The spout of our bottle-top dispenser is a soft tube, 6 mm across. This arm carries it, and takes the 20 N, up or down, of pushing a cap onto the nozzle or pulling it off.

Positions are from the pump's axis and the tube's height there.
- Root: a socket in the housing, from 26 mm in to a block of 16 mm radius: a round crown of 10.2 mm radius on 9.7 mm legs, with ribs that take up play. Windows in its flanks, outer edge 20.3 mm out, can hold a catch.
- Inside it: a nut 14.4 mm across, out to 36 mm; a tether's eye at 42 mm, its cord leaving downwards.
- Tube: bends down on a 16 mm radius to a nozzle 150.5 mm out, whose neck, 5 mm across, lies 27.8 to 29.8 mm down.
- The cap's rim is 35.5 mm down.

Reagent drips; steam at 121 °C. 20,000 a year.

Bending decides the shape. A push of 20 N on the nozzle makes 2.5 N m at the housing, 124.5 mm away. The arm is a channel with 1.8 mm walls, 19.5 mm deep at the root and slimmer towards the nose. Stress is about 9 MPa at the housing (2,490 N mm / 267 mm³) and again 100 mm out (1,010 N mm / 108 mm³).

PP carries that and bears steam and drips. Open below, the channel is formed by one core, and the tether's cord can leave it. The root's 10 mm crown clears the nut by 1 mm.

Two barbs snap into the housing's windows and the legs butt against the block, which leaves the arm about 0.3 mm to move.

At the nose, a 1.6 mm collar snaps round the nozzle's neck and keeps the cap's forces off the tube. A slot on the outside of the bend leaves room for the tube.

CAD program (CadQuery, mm):

```python
"""Arm."""

from math import cos, radians, sin, sqrt, tan
import cadquery as cq

DRAFT = 0.5
SLOPE = tan(radians(DRAFT))
BLOCK_THREAD = (32, 1.5)
TUBE_D = 6
REACH = 150.5
BEND_R = 16
ARM_R, ARM_DROP, ARM_WALL, NOSE_DROP = 10, 9.5, 1.8, 34
NOSE_SLOT_FROM, NOSE_SLOT_DROP = 127, 19
CATCH_X, CATCH_L, COLLAR_DROP, COLLAR_H, NECK_D, CLIP_BITE = 20, 3.5, 28, 1.6, 5, 0.4
ARM_ROWS = [*((x, ARM_R, ARM_DROP) for x in (13.2, 22, 31, 40)), (52, 9.9, 9.5), (64, 9.7, 9.5), (76, 8.6, 8.8),
            (88, 7, 7.8), (100, 5.8, 7), (112, 5.3, 7), (123, 5.3, 7.3), (REACH - BEND_R, 5.3, 7.6)]  # reach, crown radius, legs
BEND_ROWS = [(0, 5.3, 7.6), (22.5, 5.4, 7.6), (45, 5.5, 7.4), (67.5, 5.6, 6.6), (90, 5.75, 5.6)]  # turn, crown radius, legs
NOSE_R, NOSE_LEGS = 6.2, 4.6


def arch(plane, radius, legs):
    """A round crown on legs that spread by one degree."""
    foot = radius + legs * tan(radians(1))
    x, y = radius * cos(radians(1)), radius * sin(radians(1))
    return (
        cq.Workplane(plane)
        .moveTo(x, y)
        .threePointArc((0, radius), (-x, y))
        .lineTo(-foot, -legs)
        .lineTo(foot, -legs)
        .close()
        .val()
    )


def arm_beam(inset, past=0):
    """The straight part of the arm, or with an inset the channel in it."""
    return cq.Solid.makeLoft(
        [arch(cq.Plane.named("YZ", (-x, 0, 0)), radius - inset, legs + past) for x, radius, legs in ARM_ROWS]
    )


def bend_plane(turn):
    s, c = sin(radians(turn)), cos(radians(turn))
    return cq.Plane((BEND_R - REACH - BEND_R * s, 0, BEND_R * c - BEND_R), (0, 1, 0), (c, 0, s))


def block_room():
    r = BLOCK_THREAD[0] / 2
    return cq.Solid.makeCone(r, r + 3 * ARM_R * SLOPE, 3 * ARM_R, cq.Vector(0, 0, -ARM_DROP))


def nose_slot():
    """Opens the outside of the bend, where the tube shows."""
    length, width, height = 40, TUBE_D + 0.3, NOSE_SLOT_DROP + ARM_R
    spread = 2 * height * SLOPE
    return (
        cq.Workplane("XY", origin=(-NOSE_SLOT_FROM - length / 2, 0, -NOSE_SLOT_DROP))
        .rect(length, width)
        .workplane(offset=height)
        .rect(length + spread, width + spread)
        .loft(ruled=True)
        .edges(cq.selectors.BoxSelector((-REACH, -TUBE_D, -NOSE_SLOT_DROP - 1), (0, TUBE_D, 0)))
        .fillet(2.8)
    )


def nose_clip(diameter, drop, height):
    """A bore with a slit at its back, narrow enough for the nozzle to snap through."""
    clip = cq.Workplane("XY", origin=(-REACH, 0, -drop))
    for rise in (0, height):
        grow = abs(rise) * SLOPE
        r = diameter / 2 + 0.1 + grow
        w = (diameter - CLIP_BITE) / 2 + grow
        x = sqrt(r**2 - w**2)
        clip = (
            clip.workplane(offset=rise)
            .moveTo(x, w)
            .threePointArc((-r, 0), (x, -w))
            .lineTo(BEND_R + grow, -w)
            .lineTo(BEND_R + grow, w)
            .close()
        )
    return clip.loft(ruled=True)


bend = [arch(bend_plane(turn), radius, legs) for turn, radius, legs in BEND_ROWS]
nose_end = arch(cq.Plane((-REACH, 0, -NOSE_DROP), (0, 1, 0), (0, 0, 1)), NOSE_R, NOSE_LEGS)

# Barbs that catch in the housing's socket
barbs = (
    cq.Workplane("XY", origin=(0, 0, 0.3 - ARM_DROP))
    .polyline([(-CATCH_X, ARM_R - 1), (CATCH_L - CATCH_X, ARM_R - 1), (CATCH_L - CATCH_X, ARM_R - 0.2),
               (0.6 - CATCH_X, ARM_R + 0.8), (-CATCH_X, ARM_R + 0.8)])
    .close()
    .extrude(ARM_DROP - 1, taper=DRAFT)
)

arm = (
    cq.Workplane(obj=arm_beam(0))
    .union(cq.Solid.makeLoft(bend))
    .union(cq.Solid.makeLoft([bend[-1], nose_end], True))
    .union(barbs)
    .union(barbs.mirror("XZ"))
    .cut(arm_beam(ARM_WALL, past=2))
    .cut(nose_slot())
    # The legs butt against the valve block
    .cut(block_room())
    # The nose clips round tube and nozzle, with a collar between two bores
    .cut(nose_clip(TUBE_D, COLLAR_DROP, COLLAR_DROP - BEND_R))
    .cut(nose_clip(NECK_D, COLLAR_DROP, -COLLAR_H))
    .cut(nose_clip(TUBE_D, COLLAR_DROP + COLLAR_H, COLLAR_DROP - NOSE_DROP))
)

result = arm
```
